- Right-hand main beam of a 15 kg rover. It links the right wheel rocker, the electronics tray and the front deck. One a year.
- Datum: rocker pivot. x outward, y forward, z up.
- Pivot: a 12 mm pin along x. It clamps a 15.5 mm bush, entering from outside, against the rail's inner side and a cross rod that ends at x = -15. The rocker's bearing begins at x = 16.
- Rear beam: ends at x = -15, two M4 screws along x at y = -200 and -190. They pass through an aluminium plug inside the rail, 25.6 mm long along x, which keeps them from crushing it.
- Rocker stop: a 12 mm post at y = 30, entering from outside, held by an M6 screw from inside.
- Tray and deck lie on z = 10. Tray: 3.2 mm rivets at y = -175, -148, 148, 185. Deck: M4 bolts with nuts at y = 222 and 308; it ends at y = 322.
- Load: 13 N m of bending at the pivot from arm, mast and deck, three times that in jolts.
- Outdoors, dust.

Every joint lies on a straight line, so a length of stock tube does the job: 6063 aluminium, 30 x 20 x 2, sawn to 527 mm, drilled in a jig and powder coated. For the coat, the holes of pivot, stop post and rivets are plugged and the faces clamped at pivot and post are masked: a film of about 0.08 mm would narrow each hole by 0.16 mm, and pin, bush, post and rivets have no such play.

The weakest place is the pivot, where both side walls are drilled. About 990 mm³ of section modulus is left there, so 39 N m in a jolt makes 39 MPa, which is low for this alloy.

The pivot hole is 12 mm in the inner wall and 15.5 in the outer one. The bush passes the outer wall and seats on the inner one, so the clamped pin can't crush the tube. The stop post's hole is stepped the same way: 12 mm outside for the post, 6.6 inside for its screw. Both walls then carry the post.

The deck's nuts sit inside the rail, under the top wall. A 13 mm hole in the bottom wall below each one lets a socket in.

The part in OpenSCAD (millimetres):

```openscad
// Right rail. Along y, with the rocker's pivot at the origin.

$fn = 96;

CLEAR = [[3, 3.4], [4, 4.5], [5, 5.5], [6, 6.6]];
RIVET_HOLE = 3.3;
ROCKER_BEARING = [12, 24, 6, 26.5, 1.5];
SPACER_WALL = 1.75;
RAIL_W = 30;
RAIL_H = 20;
RAIL_WALL = 2;
RAIL_R = 2;
COVER_L = 410;
REAR_Y = -COVER_L / 2;
FRONT_Y = 322;
BEAM = 20;
BEAM_ENDS = [-5, 5];  // two screws keep the rear beam from turning
BEAM_Y = REAR_Y + BEAM / 2;
TRAY_RIVETS = [-175, -148, 148, 185];
DECK_BOLTS = [222, 308];
SOCKET_WAY = 13;
RAIL_BUSH_D = ROCKER_BEARING[0] + 2 * SPACER_WALL;
STOP_R = 30;
STOP_POST = 12;
eps = 0.01;

function about(size, middle = 0) = [middle - size / 2, middle + size / 2];

// Round holes along x (points in y, z) or along z (points in x, y).
module holes(d, axis, points, ends) {
    rotate(axis == "X" ? [90, 0, 90] : [0, 0, 0])
        for (p = points)
            translate([p[0], p[1], ends[0]])
                cylinder(d = d, h = ends[1] - ends[0]);
}

module box_section(w, h, wall, r) {
    difference() {
        offset(r = r)
            square([w - 2 * r, h - 2 * r], center = true);
        square([w - 2 * wall, h - 2 * wall], center = true);
    }
}

module rail() {
    difference() {
        translate([0, FRONT_Y, 0])
            rotate([90, 0, 0])
                linear_extrude(height = FRONT_Y - REAR_Y)
                    box_section(RAIL_W, RAIL_H, RAIL_WALL, RAIL_R);

        holes(ROCKER_BEARING[0], "X", [[0, 0]], [-RAIL_W, 0]);
        holes(RAIL_BUSH_D, "X", [[0, 0]], [0, RAIL_W]);
        holes(lookup(4, CLEAR), "X", [for (y = BEAM_ENDS) [BEAM_Y + y, 0]], about(RAIL_W + 2 * eps));
        holes(STOP_POST, "X", [[STOP_R, 0]], [0, RAIL_W]);
        holes(lookup(6, CLEAR), "X", [[STOP_R, 0]], [-RAIL_W, 0]);
        holes(lookup(4, CLEAR), "Z", [for (y = DECK_BOLTS) [0, y]], [0, RAIL_H]);
        holes(SOCKET_WAY, "Z", [for (y = DECK_BOLTS) [0, y]], [-RAIL_H, 0]);  // the deck's nuts sit inside the rail
        holes(RIVET_HOLE, "Z", [for (y = TRAY_RIVETS) [0, y]], [0, RAIL_H]);
    }
}

rail();
```
